- Holds a pilot's camera at the nose of a caged quadcopter, and steadies the airframe against the cage's front strut.
- Datum: middle of the carrier ring's top face at the front, X outward.
- Ring: 8 mm wide, 2.4 thick, with two 2.4 mm holes at y = ±5.
- Strut: 6.5 mm high × 6 mm deep with 2.4 mm edges, running across at x = 12.0, z = 0.9, its top tipped 10° outward. It curves round the cage's middle at 132 mm radius, so its ends bend inward. A wall can drive it inward hard.
- Camera: 14 mm square, 7 mm behind and 4 mm ahead of its two M2 side holes; lens 9 mm across, reaching 10 mm ahead. Mass 3.5 g.
- Tilt set by hand, at least 20° each way, and held in knocks of fifty times its weight.
- 40 a year.

Two cheeks on a foot, in PA12 from powder. It is printed on its side, so the cheeks bend along the layers when the screws draw them in.

The pivot stands 14 mm above the ring and the floor 6 mm. The lens meets the floor at 22.6° down, and the camera's underside meets the foot's rear edge at 29° up, so no separate stops are needed.

The cheeks are 3.5 mm thick and 14 mm apart. Their recesses are 1.5 mm deep and hold a wave washer under each screw head. At 15 N each, 2 × 15 N × 0.2 × 2 mm gives 12 N mm of friction. The camera's 1.7 N at some 2 mm asks for 3.4.

In front, a chin drops 4 mm between strut and ring. A driven strut presses it on the ring's edge after 0.2 mm, so the two tapping screws from below don't take the knock alone. The strut's cradle has 0.1 mm of play.

CAD program (CadQuery, mm):

```python
"""Camera mount."""

import math
import cadquery as cq


def cos(angle):
    return math.cos(math.radians(angle))


def tan(angle):
    return math.tan(math.radians(angle))


M2_CLEAR = 2.2
TAPPING_CLEAR = 2.4
TAPPING_PILOT = 1.7
SEAT_PLAY = 0.1  # between a printed saddle and its strut
PRINT_PLAY = 0.2
LEAD_IN = 0.5
CAGE_D, CENTRE_Z = 270, 131
STRUT_W = 6.5
STRUT_H = 6
STRUT_EDGE = 2.4
CAGE_R = (CAGE_D - STRUT_H) / 2
MODULE_TILT = math.degrees(math.atan(2))  # between the axes of two modules
STRUT_ARC = 2 * math.degrees(math.asin(2 / math.sqrt(58 + 18 * math.sqrt(5))))
SEAM_TILT = MODULE_TILT / 2
NODE_TILT = SEAM_TILT - STRUT_ARC / 2
SIDE_TILT = math.degrees(math.atan(tan(NODE_TILT) * cos(36)))
RING_D, RING_BAND, RING_T, RING_Z = 244, 8, 2.4, 104.6
RING_MID = (RING_D - RING_BAND) / 2
RING_TOP = RING_Z + RING_T
FITTING_PITCH = 10  # between the two screws of each fitting on the ring
PIVOT_X, PIVOT_Z, CHEEK_R, CHEEK_T, CHEEK_BLEND = -12, 14, 9, 3.5, 8
MOUNT_FLOOR, MOUNT_CHIN, MOUNT_NOSE, MOUNT_HEEL, RECESS_D, RECESS_DEPTH = 6, 4, 10.5, 6, 5.6, 1.5
CAMERA_W = 14


def strut_section(grow):
    return (
        cq.Sketch()
        .rect(STRUT_W + 2 * grow, STRUT_H + 2 * grow)
        .vertices()
        .fillet(STRUT_EDGE + grow)
    )


def front_strut(section, length):
    """A section carried along the front strut's arc, in the frame of the ring seat."""
    arc = math.degrees(length / CAGE_R)
    return (
        cq.Workplane("XZ")
        .pushPoints([(0, CAGE_R)])
        .placeSketch(section)
        .revolve(arc, (0, 0, 0), (1, 0, 0))
        .rotate((0, 0, 0), (1, 0, 0), -arc / 2)
        .rotate((0, 0, 0), (0, 1, 0), 180 - MODULE_TILT - SIDE_TILT)
        .translate((-RING_MID, 0, CENTRE_Z - RING_TOP))
    )


def make_camera_mount():
    """Two cheeks on a foot that sits on the ring and cradles the front strut."""
    back, front, chin_x = PIVOT_X - CHEEK_R, PIVOT_X + CHEEK_R, RING_BAND / 2 + PRINT_PLAY
    width = CAMERA_W + 2 * CHEEK_T
    mount = (
        cq.Workplane("XZ")
        .moveTo(back, MOUNT_HEEL + 1)
        .lineTo(back + MOUNT_HEEL, 0)
        .lineTo(chin_x, 0)
        .lineTo(chin_x, -MOUNT_CHIN)
        .lineTo(MOUNT_NOSE, -MOUNT_CHIN)
        .lineTo(MOUNT_NOSE, MOUNT_FLOOR)
        .lineTo(front + CHEEK_BLEND, MOUNT_FLOOR)
        .tangentArcPoint((front, PIVOT_Z), relative=False)
        .threePointArc((PIVOT_X, PIVOT_Z + CHEEK_R), (back, PIVOT_Z))
        .close()
        .extrude(width / 2, both=True)
    )
    mount = (
        mount.edges("|Y")
        .edges(cq.selectors.BoxSelector((back - 1, -1, -1), (PIVOT_X, 1, PIVOT_Z - 1)))
        .fillet(MOUNT_HEEL)
    )
    mount = mount.faces("|Y").edges().chamfer(LEAD_IN)

    camera = cq.Workplane("XY", origin=(PIVOT_X, 0, MOUNT_FLOOR)).box(
        4 * CHEEK_R + 2 * CHEEK_BLEND, CAMERA_W, 2 * PIVOT_Z, centered=(True, True, False)
    )
    # the foot's rear edge stops the camera
    rear = cq.Workplane("XY", origin=(PIVOT_X - CHEEK_R, 0, MOUNT_FLOOR)).box(
        2 * CHEEK_R, CAMERA_W, 2 * PIVOT_Z
    )
    # leads the camera in between the cheeks
    wide = CAMERA_W / 2 + 2 * LEAD_IN
    narrow = wide - 4 / tan(63)
    lead_in = (
        cq.Workplane("YZ", origin=(PIVOT_X, 0, PIVOT_Z + CHEEK_R))
        .polyline([(-wide, 0), (-narrow, -4), (narrow, -4), (wide, 0)])
        .close()
        .extrude(CHEEK_R, both=True)
    )
    mount = mount.cut(camera).cut(rear).cut(lead_in)
    mount = mount.cut(front_strut(strut_section(SEAT_PLAY), 2 * width))

    for side in (">Y", "<Y"):
        mount = (
            mount.faces(side)
            .workplane(origin=(PIVOT_X, 0, PIVOT_Z))
            .cboreHole(M2_CLEAR, RECESS_D, RECESS_DEPTH, CHEEK_T + 1)
        )
    underside = cq.Workplane(cq.Plane(origin=(0, 0, 0), xDir=(1, 0, 0), normal=(0, 0, -1)))
    return (
        mount.copyWorkplane(underside)
        .pushPoints([(0, side * FITTING_PITCH / 2) for side in (1, -1)])
        .cskHole(TAPPING_PILOT, TAPPING_CLEAR, 90, MOUNT_FLOOR - 0.8)
    )


result = make_camera_mount()
```
